Inside an animatronic mouth, one part has to hold the upper teeth, the speaker, the smile servo and the smile rocker. Datum: midway between its two M3 fixing screws, which enter the frame's front faces at 51.5 mm left and right.

- Frame deck: its flat underside is 13 mm up, from 36 to 50 mm out and 10 mm forward. On each side an M3 button head hangs 1.7 mm below it, 45.5 mm out and 5.5 mm forward.
- Teeth: a flat gum arch, 44 mm wide, from 18 to 45 mm forward, bonded 22 mm down. They take 20 N of bite, upward, 42 mm forward.
- Speaker: 28 mm wide, centred 25 mm forward, sounding down into the mouth.
- Rocker: 57 mm long, on 2 mm pins, axis 11 mm forward and 28 mm down.
- Micro servo, 29 × 13 mm, lug holes 35 mm apart: output 17 mm forward, 1 mm down, 13.5 mm right, pointing right. Its rod pulls 35 N. It must come out upward.
- Eye frame: its underside is 9 mm up, above the servo, up to 16.5 mm out and 36 mm forward.

100 a year.

Six neighbours at odd heights, and 100 pieces a year: I print it in PA12 as one piece and ream only the pin holes.

The base is a 3 mm palate. The gum is bonded beneath it. Above, the speaker sits in a 28.2 mm ring and sounds through seven 4 mm holes.

Two hangers, 7 mm thick, rise from the palate's back corners. They touch the deck's underside, so a bite pushes against the deck and doesn't rest on the two screws alone. From each hanger a 3 mm ear reaches out to its screw.

The servo's wall is 4.5 mm thick, to give the lug screws length. Its window is open at the top, so on the bench, with its rod unhooked, the servo lifts out without disturbing the rest. In the head it can't: the eye frame is 3.5 mm above its case. With dome, face and skull cover off, free the leads of servo and speaker from their ties and plugs, take out the two M3 screws and draw the whole jaw forward first.

Two lugs, 4 mm thick, hang down beside the rocker with 0.2 mm of play at each end. Their holes are reamed to 2.0 mm, in which the pins' knurls hold while the rocker turns.

The part in build123d (millimetres):

```python
"""Upper jaw. The palate, hung from the frame; it carries teeth, speaker, smile servo and smile rocker.

The brief's datum lies at (0, -42, -27). +X is left, -Y forward and +Z up.
"""

from collections import namedtuple
from build123d import *

SIDES = (1, -1)
X, Y, Z = Vector(1, 0, 0), Vector(0, 1, 0), Vector(0, 0, 1)
LEAD_IN = 0.3


def frame(origin, z_dir=Z, x_dir=None):
    return Location(Plane(origin, x_dir=x_dir, z_dir=z_dir))


def block(x0, x1, y0, y1, z0, z1):
    return Solid.make_box(abs(x1 - x0), abs(y1 - y0), abs(z1 - z0), Plane((min(x0, x1), min(y0, y1), min(z0, z1))))


def peg(at, along, d, start, end):
    """A cylinder on the line through at, from start to end along it."""
    return Solid.make_cylinder(d / 2, end - start, Plane(Vector(at) + along * start, z_dir=along))


def taper(at, along, d0, d1, start, end):
    return Solid.make_cone(d0 / 2, d1 / 2, end - start, Plane(Vector(at) + along * start, z_dir=along))


def outline(corners):
    """A face through corners (u, v), or (u, v, radius) where they are rounded."""
    face = Face(Wire.make_polygon([c[:2] for c in corners]))
    for u, v, radius in (c for c in corners if len(c) > 2):
        face = face.fillet_2d(radius, [face.vertices().sort_by_distance((u, v, 0))[0]])
    return face


def slab(plane, corners, start, end):
    """An outline in a plane, extruded from start to end along its normal."""
    return Solid.extrude(plane.offset(start) * outline(corners), plane.z_dir * (end - start))


def both_sides(corners):
    return corners + [(-c[0], *c[1:]) for c in reversed(corners)]


def lead_in(at, along, d):
    """The chamfer at the mouth of a hole."""
    return taper(at, along, d + 2 * LEAD_IN, d - 2 * LEAD_IN, 0, 2 * LEAD_IN)


def clearance(d):
    return {2: 2.4, 2.5: 2.9, 3: 3.4, 5: 5.5}[d]


def cut(*solids):
    for solid in solids:
        add(solid, mode=Mode.SUBTRACT)


def join(*solids):
    for solid in solids:
        add(solid)


Link = namedtuple("Link", "size d ball up top foot ring wide shank long gap flats nut_t screw")
LIGHT = Link("", 2, 5.8, 4.5, 2.5, 4.2, 8, 2.6, 4.2, 12.5, 6.5, 4, 1, "Pan screw M2x10, thread lock")
Servo = namedtuple("Servo", "name horn near far half below above boss lug lug_t holes hole_d teeth screw horn_z arms hub lead lead_way link horn_t rise")
MICRO = Servo("Micro", "Micro", -6.5, 22.5, 6.5, 20, 7, 10, 5.5, 2, [(-9.5, 0), (25.5, 0)], 2.4, 24, 2.5, 15, (10, 14), 9, (22.9, 0, -16.5), 1, LIGHT, 2.5, 0)
WALL_T = 4.5
PILOT_D = 1.7
PIN_D = 2
PIN_TIGHT = 1.98
DECK_LOW = -14
CHEEK_X = 51.5
CHEEK_FRONT = -42
HANGER_Z = -27
SMILE_SERVO = frame((-13.5, -59, -28), -X, Y)
SMILE_HINGE, SMILE_HALF = Vector(0, -53, -55), 28.5
PALATE_LOW = -49
PALATE_TOP = -46
SPEAKER_Y = -67
SPEAKER_D = 28


def micro_wall():
    """A wall under the lugs of a micro servo, and the window and pilot holes in it."""
    wall = block(MICRO.near - 7, MICRO.far + 6, -9, 9, -WALL_T, 0)
    return wall, [block(MICRO.near - 0.5, MICRO.far + 0.5, -6.8, 6.8, -21, 0), *(peg((x, y, 0), -Z, PILOT_D, 0, 5) for x, y in MICRO.holes)]


wall, window = micro_wall()
with BuildPart() as part:
    add(slab(Plane.XY, both_sides([(17, -86, 14), (22.5, -62, 10), (22.5, -57), (32, -57), (32, -49)]), PALATE_LOW, PALATE_TOP))
    add(peg((0, SPEAKER_Y, PALATE_TOP), Z, SPEAKER_D + 3, 0, 2))
    join(SMILE_SERVO * wall, block(-13.5, -9, -52, -49, PALATE_TOP, -36), block(-34, -9, -52, -49, -41, -36.8))
    add(slab(Plane.XZ, [(-9, -36), (-9, -39.8), (-14.6, -39.8), (-14.6, PALATE_TOP), (-19, PALATE_TOP), (-19, -36)], 49, 72.5))
    for s in SIDES:
        add(slab(Plane.YZ, [(-57, -59, 3.5), (-49, -59, 3.5), (-49, -44), (-57, PALATE_TOP)], s * (SMILE_HALF + 0.2), s * (SMILE_HALF + 4.2)))
        hanger = [(SMILE_HALF + 0.2, PALATE_LOW), (SMILE_HALF + 4.2, PALATE_LOW), (44, -28), (41, DECK_LOW), (37, DECK_LOW), (37, -22), (SMILE_HALF + 0.2, -44)]
        add(slab(Plane.XZ, [(s * u, v) for u, v in hanger], 46, 53))
        ear = [(37, -52), (43, -52), (47.8, CHEEK_FRONT - 3), (54.6, CHEEK_FRONT - 3), (54.6, CHEEK_FRONT), (44, CHEEK_FRONT), (37, -49)]
        add(slab(Plane.XY, [(s * u, v) for u, v in ear], HANGER_Z - 4, HANGER_Z + 4))
        cut(peg((s * CHEEK_X, CHEEK_FRONT, HANGER_Z), -Y, clearance(3), 0, 4))
    cut(*[SMILE_SERVO * hole for hole in window], Pos(0, 0, 5) * SMILE_SERVO * window[0], peg(SMILE_HINGE, X, PIN_TIGHT, -40, 40))
    cut(peg((0, SPEAKER_Y, PALATE_TOP), Z, SPEAKER_D + 0.2, 0, 6), [lead_in(SMILE_HINGE + X * s * (SMILE_HALF + 4.2), -X * s, PIN_D) for s in SIDES])
    with BuildSketch(Plane((0, SPEAKER_Y, PALATE_LOW))):
        Circle(2)
        with PolarLocations(7, 6):
            Circle(2)
    extrude(amount=3, mode=Mode.SUBTRACT)

result = part.part
```
